Glue and wood chips drip on a horizontal gearmotor; design a cover that sheds them past its fins and fan cowl.

Heights and sideways sizes are from the motor's axis, lengths from the gearbox's output axis. The motor is 175 in diameter and runs from 120 to 382. The only support is an upright steel web whose face is at 74, square to the motor, with two M6 threads 112 and 143 above the axis and 23 to one side. On that side the web runs from 8 to 118 off the axis. The motor's closed terminal box stands out on the same side, to 133 from the axis; it runs from 130 to 230 and reaches 50 above the axis.

Motor, web and cover travel sideways together under a fixed frame member. Its underside is 100 above the axis and crosses the motor between 237 and 313. The fan draws air at the far end, which must stay open.

40 a year.

Between the motor's top at 87.5 mm and the frame member at 100 there are only 12.5 mm, so the cover can't have a ridge. I give it a flat top with its underside at 92 and slope both sides down. In 3 mm steel that leaves 4.5 mm over the cowl and 5 under the member.

It is 205 wide, 15 mm past the motor on each side, and ends 18 beyond the cowl, with that end open to the fan. On the terminal box's side the slope stops 64 above the axis, 14 clear of the box, and what drips off there lands on the box's closed top or, before and beyond the box, falls clear of the motor; the other side runs down to 32.

It is laser-cut S235, folded with 3 mm inside radii. A 66 mm wide tab turns up at the gearbox end and takes two M6 screws. The whole cover hangs from it, and only 29 mm of its width lies on the web. Counting no more than that, 1.86 kg at about 157 mm lever bends the tab to 66 MPa, and the far end sags about 1.5 mm, inside the 4.5 mm gap. The lengthwise folds keep the roof itself stiff.

CAD program (build123d, mm):

```python
"""Motor roof. Screwed to the web by its tab, it sheds glue and chips past the motor's fins and cowl.

x = 0 and y = 0 on the gearbox's output axis, z = 0 at the height of the motor's axis, which lies along x at y = 63.
"""

from build123d import *

RIGHT = (1, 0, 0)
REAR = (0, 1, 0)
UP = (0, 0, 1)
CUT = Mode.SUBTRACT
CLEAR = {4: 4.5, 5: 5.5, 6: 6.6, 8: 9, 10: 11, 12: 13.5}  # ISO 273 clearance holes
SHEET = 2
WEB_X, WEB_T = 70, 8
MOTOR_ROOF, MOTOR_ROOF_X = [(-40, 64), (20, 92), (98, 92), (165, 32)], (84, 400)  # (y, z) along its underside, and its two ends in x
MOTOR_ROOF_TAB, MOTOR_ROOF_SCREWS = (26, 92, 155), [(40, 112), (40, 143)]  # the tab's edges and top


def across(axis, at):
    """Sketch plane square to an axis. Outlines on it are (y, z), (x, z) or (x, y)."""
    return {"x": Plane.YZ.offset(at), "y": Plane.XZ.offset(-at), "z": Plane.XY.offset(at)}[axis]


def sweep_along(sketch, axis, start, end, mode=Mode.ADD):
    extrude(sketch, end - start, dir={"x": RIGHT, "y": REAR, "z": UP}[axis], mode=mode)


def seat(point, way):
    """A place whose z points that way; its x stays along the machine where it can."""
    return Plane(point, x_dir=REAR if way[0] else RIGHT, z_dir=way).location


def seats(points, way):
    return [seat(point, way) for point in points]


def bosses(points, way, d, length, mode=Mode.ADD):
    if points:
        with Locations(*seats(points, way)):
            Cylinder(d / 2, length, align=(Align.CENTER, Align.CENTER, Align.MIN), mode=mode)


def drill(points, way, d, depth):
    bosses(points, way, d, depth, CUT)


def fold(axis, start, end, path, t=SHEET, radius=SHEET):
    """Brake-folded sheet. The path is one of its faces, and the metal lies to the left of it."""
    points = [Vector(p) for p in path]
    normals = [Vector(UP).cross(b - a).normalized() for a, b in zip(points, points[1:])]
    with BuildSketch(across(axis, start)) as section:
        with BuildLine():
            for depth in (0, t):
                last = points[0] + normals[0] * depth
                for p, m, n in zip(points[1:], normals, normals[1:]):
                    reach = radius + t if m.cross(n).Z > 0 else -radius
                    centre = p + (m + n) * (reach / (1 + m.dot(n)))
                    bend = [centre + way * (depth - reach) for way in (m, (m + n).normalized(), n)]
                    Line(last, bend[0])
                    ThreePointArc(*bend)
                    last = bend[-1]
                Line(last, points[-1] + normals[-1] * depth)
            for i in (0, -1):
                Line(points[i], points[i] + normals[i] * t)
        make_face()
    sweep_along(section.sketch, axis, start, end)


web, level, (y0, y1, top) = WEB_X + WEB_T / 2, MOTOR_ROOF[1][1], MOTOR_ROOF_TAB
with BuildPart() as part:
    fold("x", *MOTOR_ROOF_X, MOTOR_ROOF, 3, 3)
    fold("y", y0, y1, [(web, top), (web, level), (MOTOR_ROOF_X[0], level)], 3, 3)
    drill([(web, y, z) for y, z in MOTOR_ROOF_SCREWS], RIGHT, CLEAR[6], 3)

result = part.part
```
